Customers lay their own sensor wiring flat on the deck of an assembly cell. It needs a lid that keeps screws and hands off it.

- Area to cover: 290 x 276 mm, wiring up to 12 mm high.
- Two cable bundles, each with a 30 mm plug, leave upward. They are 75 mm right of the middle, 95 mm in front of it and behind it.
- The lid normally just stands on the deck. Some customers screw it down with M6 at the corners of a 276 x 262 mm rectangle.
- A hand leaning on the middle with 100 N must not press it onto the wiring.
- Visible part in a dry hall; 100 needed yearly.

I fold the lid from one laser-cut blank of 1.5 mm DC01 and powder coat it, since it is in plain sight.

Outside it measures 300 x 286 x 18 mm, which leaves 16.5 mm under the top. Four skirts stand on the deck and stiffen the edges. They stop 4 mm short of each corner, so they fold down without touching and need no welding.

Treated as a plate resting on its skirts, the top sinks under 100 N by about 0.0116 x 100 x 286² / 64,900 = 1.5 mm. That leaves 15 mm under the top, so wiring 12 mm high stays 3 mm clear.

Two 34 mm holes let the 30 mm plugs through. Four 6.6 mm holes, 12 mm in from the edges, serve the customers who screw the lid down.

An M3 screw with a 5.6 mm head drops through an open 6.6 mm hole, and through a 34 mm hole beside any bundle under 28 mm thick. So I supply each lid with six rubber grommets for 1.5 mm sheet. Four blind ones close the 6.6 mm holes, and come out only where an M6 screw goes in. Two slit ones with a closed membrane fit the 34 mm holes: the customer cuts the membrane to the bundle, and puts the grommet in round it once the plug is through. They also keep the cables off the sheet's edge.

I choose grommets that reach at most 3 mm below the sheet. That leaves 16.5 - 3 = 13.5 mm under them, 1.5 mm more than the wiring needs, and so far from the middle the top sinks by less than 1.5 mm under the hand.

The part in CadQuery (millimetres):

```python
"""Flat box."""

import cadquery as cq

CLEARANCE = {3: 3.4, 4: 4.5, 5: 5.5, 6: 6.6, 8: 9}
HATCH_W = 300
HATCH_L = 286
HATCH_H = 18
HATCH_PORT_D = 34
HATCH_PORTS, HATCH_HOLE_EDGE = [(75, 95), (75, -95)], 12
THIN_T, THIN_R, CORNER_RELIEF = 1.5, 1.5, 4  # folded sheet


def folded(width, length, height, thickness, radius):
    """A strip along y, folded down at both sides."""
    on_floor = (True, True, False)
    outer = (
        cq.Workplane("XY")
        .box(width, length, height, centered=on_floor)
        .edges("|Y and >Z")
        .fillet(radius + thickness)
    )
    inner = (
        cq.Workplane("XY")
        .box(width - 2 * thickness, length, height - thickness, centered=on_floor)
        .edges("|Y and >Z")
        .fillet(radius)
    )
    return outer.cut(inner)


HATCH_HOLES = [(x * (HATCH_W / 2 - HATCH_HOLE_EDGE), y * (HATCH_L / 2 - HATCH_HOLE_EDGE)) for x in (-1, 1) for y in (-1, 1)]


def make_flat_box():
    """A shallow sheet lid with four skirts."""
    sides = folded(HATCH_W, HATCH_L - 2 * CORNER_RELIEF, HATCH_H, THIN_T, THIN_R)
    ends = folded(HATCH_L, HATCH_W - 2 * CORNER_RELIEF, HATCH_H, THIN_T, THIN_R).rotate((0, 0, 0), (0, 0, 1), 90)
    # slit grommets close the ports round the bundles, and blind ones the screw holes
    return (
        sides.union(ends)
        .faces(">Z")
        .workplane(origin=(0, 0, 0))
        .pushPoints(HATCH_PORTS)
        .hole(HATCH_PORT_D)
        .pushPoints(HATCH_HOLES)
        .hole(CLEARANCE[6])
    )


result = make_flat_box()
```
